We need 200,000 balls a year for a quarter-turn water valve. Two PTFE seats with 19 mm bores hold the ball. They touch it on circles 20.7 mm in diameter, 11.5 mm to each side of its centre along the pipe. The chamber round it is 32.5 mm in diameter.

It is turned from above by a stem tang, 4.8 mm thick and 12.5 mm long over its rounded ends, whose tip is 12.6 mm above the centre. The stem's collar begins at 15.7 mm. The tang lies across the pipe when the valve is open and along it when shut.

When shut, line pressure of 41.4 bar must be able to push the ball along the pipe into the far seat. The turning torque is up to 6 N m, the life 5,000 cycles, and the open way at least 17 mm.

The seat circles fix the sphere: twice the root of 10.35² + 11.5² is 31 mm. That also leaves 0.2 mm under the stem's collar.

I match the bore to the seats at 19 mm. Its edges are rounded by 0.4 mm, so they don't shave the PTFE as they cross it. The rounding ends just short of the seats' contact circle when the ball is open.

The slot is 5 mm wide, 0.2 more than the tang, and its floor is 12.3 mm up, 0.3 below the tang's tip. It lies across the bore and runs out at both ends. So the shut ball can slide along the tang into the downstream seat, and a cutter can pass straight through. The floor leaves 2.8 mm of brass over the bore.

C360 hollow bar saves drilling out the middle. The sphere is turned in one pass, then polished and plated with nickel and chrome to wear well against the seats.

The part in CadQuery (millimetres):

```python
"""Ball."""

import cadquery as cq

BORE, BALL_D, BALL_EDGE_R = 19, 31, 0.4
SLOT_W, SLOT_FLOOR = 5, 12.3
PIPE = "YZ"

bore = cq.Workplane(PIPE).circle(BORE / 2).extrude(BALL_D, both=True)
# The slot lies across the bore, so the shut ball floats into the downstream seat
slot = cq.Workplane("XY", origin=(0, 0, SLOT_FLOOR)).box(
    SLOT_W, BALL_D, BALL_D, centered=(True, True, False)
)

ball = (
    cq.Workplane("XY")
    .sphere(BALL_D / 2)
    .rotate((0, 0, 0), (0, 1, 0), 90)
    .cut(bore)
    .edges(cq.selectors.RadiusNthSelector(0))
    .fillet(BALL_EDGE_R)
    .cut(slot)
)

result = ball
```
